A rubber track carries a small carrier on pairs of wheels, one each side of the track's drive lugs. Design one wheel. Distances count outward from the track's middle, along the axle.

- The track's inner surface lies 62 mm below the axle. Its lugs reach 31 mm out, its edge 75 mm.
- The next axle is 156 mm away.
- Two ball bearings on a fixed 20 mm axle: 37 outside x 9 from 32 to 41 mm, and 47 outside x 14 from 48 to 62 mm. Their outer rings must stay tight in summer sun.
- Load: 1,055 N radially when the carrier balances on a ridge; 370 N sideways at the rim from the lugs in a skid turn.
- About 100 rpm, in mud and grit.
- Sixteen per carrier, 640 a year; low mass.

Everything here is round, so the wheel is turned from 6061-T6 bar and anodised against grit. 640 a year suits a lathe better than a casting tool.

It is 124 mm across and runs from 32 to 67 mm, so the lugs pass with 1 mm to spare. Each bearing has its own seat, bored from its own face, 0.03 mm under size to keep its grip when the aluminium warms.

Between rim and hub the metal is hollowed 5 mm deep from outside and up to 26 mm from inside. A 4 mm web remains. The rim is 6 to 8 mm thick, and at least 4.5 mm surrounds each bearing.

The side load bends the web with 370 N x 62 mm = 23 Nm. Round the boss, at 28 mm radius, that gives 23 / (π x 0.028) = 260 Nm per metre, or about 98 MPa. Twelve 6 mm holes pierce the web further out, where the stress is lower.

The part in CadQuery (millimetres):

```python
"""Road wheel."""

import cadquery as cq

WHEEL_PRESS = 0.03
ROAD_R = 62
WHEEL_IN, WHEEL_OUT = 32, 67  # faces of the wheel, from the middle of the track
WHEEL_RECESS, WHEEL_BOSS_R, WHEEL_RIM, WHEEL_HOLES = 5, 29, 8, 12
WHEEL_BACK_RIM, WHEEL_HOLLOWS = 6, [(46, 11), (56, 26)]  # in the inner face: diameter of the boss, and depth
ROAD_HOLE = (43, 6)
CAP_NECK = 5
B6204 = (20, 47, 14)
B6904 = (20, 37, 9)
WHEEL_BEARING_X = WHEEL_OUT - CAP_NECK - B6204[2]


def turned(corners, origin=0):
    """The turned piece whose half section runs through corners (diameter, z); z counts from origin."""
    points = [(d / 2, z - origin) for d, z in corners]
    return cq.Workplane("XZ").polyline(points).close().revolve(360, (0, 0, 0), (0, 1, 0))


def wheel_blank(radius):
    """The wheel as turned, with a bearing seat in each face; z = 0 is the outer face, and z points outward."""
    seat, back_seat, back_floor = B6204[1] - WHEEL_PRESS, B6904[1] - WHEEL_PRESS, WHEEL_IN + B6904[2]
    blank = turned([(2 * radius, WHEEL_IN), (2 * radius, WHEEL_OUT), (seat, WHEEL_OUT), (seat, WHEEL_BEARING_X), (41, WHEEL_BEARING_X), (41, WHEEL_BEARING_X - 1),
                    (34, WHEEL_BEARING_X - 1), (34, back_floor), (back_seat, back_floor), (back_seat, WHEEL_IN)], WHEEL_OUT)
    blank = blank.faces(">Z").edges(cq.selectors.RadiusNthSelector(-1)).chamfer(2)
    blank = blank.faces("<Z").edges(cq.selectors.RadiusNthSelector(-1)).chamfer(1)
    blank = blank.faces(">Z").edges(cq.selectors.RadiusNthSelector(0)).chamfer(0.5)
    return blank.faces("<Z").edges(cq.selectors.RadiusNthSelector(0)).chamfer(0.5)


radius = ROAD_R
hole = ROAD_HOLE

wheel = wheel_blank(radius).cut(
    cq.Workplane("XY").circle(radius - WHEEL_RIM).circle(WHEEL_BOSS_R).extrude(-WHEEL_RECESS)
)
for boss, depth in WHEEL_HOLLOWS:
    wheel = wheel.cut(
        cq.Workplane("XY", origin=(0, 0, WHEEL_IN - WHEEL_OUT))
        .circle(radius - WHEEL_BACK_RIM)
        .circle(boss / 2)
        .extrude(depth)
    )
wheel = (
    wheel.copyWorkplane(cq.Workplane("XY"))
    .polarArray(hole[0], 0, 360, WHEEL_HOLES)
    .hole(hole[1])
)

result = wheel
```
